A robot toy's right arm is to swing out by 50° on its own as soon as a guide lets it go, and a child folds it back through that guide with little effort. The spring surrounds the shoulder boss, 3.5 mm in diameter, in a space 4.9 mm across and 2.6 mm long. Angles are seen from the right, anticlockwise from forward, with the arm folded. The arm opens clockwise. The fixed side offers a 2.4 mm peg, 4.4 mm from the axis at -42°, and the arm a 1.2 mm peg, 3.9 mm from the axis at 115°. The arm with its wheel weighs about 1.3 g, with its centre of mass a few millimetres from the axis. It must still be pressed lightly against its stop when open. 200,000 are needed a year.

So light an arm needs only about 0.1 N mm to move, so the spring can be soft, and a soft one is easy to fold back. Spring wire of 0.25 mm in five turns, 4 mm in mean diameter, gives about 0.6 N mm per radian.

With 25° of preload left in the open pose, it pushes with 0.26 N mm there and 0.8 N mm when folded, at 75°. The stress is then 32 x 0.8/(π x 0.25³), about 520 MPa, which is low for spring wire.

Folding winds the coil tighter. Its inner diameter is then 3.75 mm, so it stays clear of the boss, and as it opens it grows but remains within the 4.9 mm space. It is about 2 mm long. Both legs are straight, 3.5 and 3.4 mm long, and leave the coil so that they lie against the two pegs. They need no hooks or bends, so the spring is coiled right-handed in one run. The model shows it wound up, with the arm folded. It must be coiled to its free shape, which has 75° less wrap, 1795° instead of 1870°, and so a mean diameter of 4 x 1870/1795, about 4.17 mm.

The model, in build123d:

```python
"""Right arm spring, as fitted with the arm folded: wound up by 75 degrees from its free shape."""

from functools import cache
from math import acos, cos, degrees, radians, sin
from build123d import *

STOP_ORBIT = 4.4
STOP_ANGLE = -42
STOP_PEG_D = 2.4
SPRING_PEG_ORBIT = 3.9
SPRING_PEG_ANGLE = 115
SPRING_PEG_D = 1.2
ARM_SPRING = dict(wire=0.25, radius=2, turns=5, pitch=0.33, preload=25)


def polar(centre, radius, angle):
    return (centre[0] + radius * cos(radians(angle)), centre[1] + radius * sin(radians(angle)))


ORIGIN = (0, 0)


def disc(plane, centre, d):
    with BuildSketch(plane) as face:
        with Locations(centre):
            Circle(d / 2)
    return face.sketch


def wound(spring, start, end, legs):
    """A torsion spring's sizes: its wire meets the coil at the angle start and leaves it at end."""
    return dict(spring, start=start, sweep=(end - start) % 360 + 360 * spring["turns"], legs=legs)


def leg_onto_peg(orbit, angle, d, way):
    return angle + way * degrees(acos((ARM_SPRING["radius"] + (ARM_SPRING["wire"] + d) / 2) / orbit))


ARM_COIL = wound(ARM_SPRING, leg_onto_peg(STOP_ORBIT, STOP_ANGLE, STOP_PEG_D, 1),
    leg_onto_peg(SPRING_PEG_ORBIT, SPRING_PEG_ANGLE, SPRING_PEG_D, -1), (3.5, 3.4))


def coil_height(coil):
    return coil["pitch"] * coil["sweep"] / 360


def wire_path(coil):
    """The middle line of a torsion spring, wound anticlockwise up from z = 0."""
    radius, pitch, start, sweep = coil["radius"], coil["pitch"], coil["start"], coil["sweep"]
    first, last = (Vector(*polar(ORIGIN, radius, angle), z) for angle, z in ((start, 0), (start + sweep, coil_height(coil))))
    with BuildLine() as path:
        if "crank" in coil:  # the first leg is bent straight out, on this radius
            knee = CenterArc(polar(ORIGIN, radius + coil["crank"], start), coil["crank"], start - 90, -90) @ 0
            Line(knee + polar(ORIGIN, coil["legs"][0], start), knee)
        else:
            Line(first + polar(ORIGIN, coil["legs"][0], start - 90), first)
        steps = 2 * coil["turns"]
        for k in range(steps):
            add(Pos(Z=k * last.Z / steps) * Rot(Z=start + k * sweep / steps) * Helix(pitch, last.Z / steps, radius, mode=Mode.PRIVATE))
        Line(last, last + polar(ORIGIN, coil["legs"][1], start + sweep + 90))
    return path.wire()


def torsion_spring(coil):
    path = wire_path(coil)
    with BuildPart() as spring:
        sweep(disc(Plane(path @ 0, z_dir=path % 0), ORIGIN, coil["wire"]), path, is_frenet=True, clean=False)
    return spring.part


@cache
def make_right_arm_spring():
    return torsion_spring(ARM_COIL)


result = make_right_arm_spring()
```
